An emergency exit in a round cabin wall needs upright plates that join a flat inner frame to the curved outer skin.

Measure outward from the cabin's axis. The flat frame's outer face is at 1,800 mm, and the skin's inner face has a radius of 1,972. Above and below the opening, cross plates 4 mm thick have their inner faces 503 mm from the exit's middle. They end against these uprights.

Each exit needs the plate in four places: one on each side of the opening, and one against each of the two hoops beyond. There are two exits in a trainer and two trainers a year, so sixteen plates a year.

A person of 100 kg climbs through and may step or pull on any edge. All neighbours are aluminium and welded.

One shape can serve all four places, because frame and skin are equally far apart at each. So I draw a single flat plate and cut it by laser from 4 mm 5052-H32.

Its straight edge stands on the flat frame. The outer edge is an arc of 1,971.9 mm, which leaves 0.1 mm to the skin for fitting. The plate is therefore 171.9 deep in the middle and 105.6 at its ends.

It is 2 x (503 + 4) = 1,014 mm long, so that it covers the ends of both cross plates and gives them a corner to weld to.

A step of 1 kN acts in the plane of the plate, where it is very stiff. The 4 mm match the cross plates, which makes for even welds. There are no folds, holes or left and right versions.

The model, in build123d:

```python
"""Jamb. Y runs outward from the flat frame's outer face, 1800 from the cabin's axis; X counts from the exit's middle."""

import math
from build123d import *

Z = Vector(0, 0, 1)
UPRIGHT = (Align.CENTER, Align.CENTER, Align.MIN)
RADIUS = 1975
SKIN_T = 3
FIT_UP = 0.1
EXIT_H = 1006
EXIT_DEPTH = 1800
EXIT_T = 4


def drill(holes):
    """Sinks the holes into the part that is being built. The mill's drills over 25 have a flat end."""
    for hole in holes:
        point = 0.3 * hole.d if hole.d <= 25 or hole.pointed else 0
        with Locations(Plane(hole.at, z_dir=hole.along)):
            Cylinder(hole.d / 2, hole.depth - point, align=UPRIGHT, mode=Mode.SUBTRACT)
            if hole.tap:
                Cylinder(hole.tap / 2, hole.thread, align=UPRIGHT, mode=Mode.SUBTRACT)
            if hole.countersink:
                Cone(hole.countersink / 2, 0, hole.countersink / 2, align=UPRIGHT, mode=Mode.SUBTRACT)
            if point:
                with Locations((0, 0, hole.depth - point)):
                    Cone(hole.d / 2, 0, point, align=UPRIGHT, mode=Mode.SUBTRACT)


def outline(*points, plane=Plane.XY):
    """A face through the points; a point in a list of its own is the middle of an arc."""
    with BuildSketch(plane) as sketch:
        with BuildLine():
            for k, point in enumerate(points):
                after, second = points[(k + 1) % len(points)], points[(k + 2) % len(points)]
                if isinstance(after, list):
                    ThreePointArc(point, after[0], second)
                elif not isinstance(point, list):
                    Line(point, after)
        make_face()
    return sketch.sketch


SKIN_INSIDE = RADIUS - SKIN_T - FIT_UP
JAMB_HALF = EXIT_H / 2 + EXIT_T
LINTEL_H = math.sqrt(SKIN_INSIDE ** 2 - JAMB_HALF ** 2) - EXIT_DEPTH
shape = outline((-JAMB_HALF, 0), (JAMB_HALF, 0), (JAMB_HALF, LINTEL_H), [(0, SKIN_INSIDE - EXIT_DEPTH)], (-JAMB_HALF, LINTEL_H))
thickness = EXIT_T
cuts = ()
holes = ()

with BuildPart() as piece:
    extrude(shape, thickness, dir=Z)
    for x, y, d in cuts:
        with Locations((x, y)):
            Cylinder(d / 2, thickness, align=UPRIGHT, mode=Mode.SUBTRACT)
    drill(holes)

result = piece.part
```
